One small axle is to serve two places in a toy snake, seven per toy, so 1.4 million a year.

Six of them carry support wheels: 1.9 mm wide, bore 1.12 mm. Each is fixed in a blind 0.99 mm hole in a plastic lug, about 2.4 mm deep, with the wheel's near face 0.2 mm from the lug. The load is under 0.2 N, with floor dust and damp.

The seventh carries an idler gear, 1.7 mm wide with a 1.08 mm bore, next to a plastic wall with a 0.99 mm hole 2.75 mm deep. If the mechanism jams, the gear pushes sideways with 3.6 N, 1 mm from the wall. Another gear turns past the axle's free end, so whatever keeps the idler on may stand at most 0.4 mm beyond its running face.

Wheel and gear must spin freely and not come off.

At 1.4 million a year a headed wire pin is the obvious form: one blow makes the head, and nothing is cut away. Stainless steel stands floor damp without plating.

The shank is 1.0 mm, which runs free in both bores and presses into the 0.99 mm holes. The tip is knurled for grip. A plain one would be only 0.01 mm larger than its hole, which a moulded hole can easily lose. So twelve straight ridges are rolled on the last 2 mm. They measure 1.05 mm across, and bite 0.03 mm deep into the wall of a 0.99 mm hole. The knurl still passes through the gear's 1.08 mm bore, and lies wholly inside either hole, clear of the wheel and the gear. In a jam, 3.6 N × 1 mm gives about 37 MPa in the shank, so strength isn't the limit.

One length, 5 mm overall, suits both places. Behind the head there is room for the 1.9 mm wheel or the 1.7 mm gear with some end play, and the rest fills the hole. The 1.8 mm head covers either bore. It is only 0.35 mm thick, within the 0.4 mm that the passing gear allows. Tip and head have a 0.1 mm chamfer, so the tip finds its hole and the head doesn't scrape.

CAD program (build123d, mm):

```python
"""Stub pin. Its head keeps a gear or a support wheel on, and its knurled tip is pressed into a blind hole."""

from build123d import *

PIN_D = 1.0
PIN_EDGE = 0.1
PIN_HEAD = (1.8, 0.35)
SHORT_PIN = 5
KNURL_D, KNURL_L, KNURL_RIDGES = 1.05, 2.0, 12  # it bites in a 0.99 hole, and passes through a 1.08 bore


def rod(d, length, edge):
    with BuildPart() as part:
        with BuildSketch():
            Circle(d / 2)
        extrude(amount=length)
        chamfer(part.edges().filter_by(GeomType.CIRCLE), edge)
    return part.part


with BuildPart() as knurl:
    with BuildSketch(Plane.XY.offset(SHORT_PIN - KNURL_L)):
        with PolarLocations(KNURL_D / 2, KNURL_RIDGES, start_angle=180 / KNURL_RIDGES):
            Polygon((0, 0), (-0.1, 0.1), (-0.1, -0.1), align=None)
    extrude(amount=KNURL_L - PIN_EDGE)
    add(rod(KNURL_D + PIN_EDGE, SHORT_PIN, 2 * PIN_EDGE), mode=Mode.INTERSECT)  # the ridges slope down to the tip's chamfer

with BuildPart() as pin:
    add(rod(PIN_D, SHORT_PIN, PIN_EDGE))
    add(rod(*PIN_HEAD, PIN_EDGE))
    add(knurl.part)

result = pin.part
```
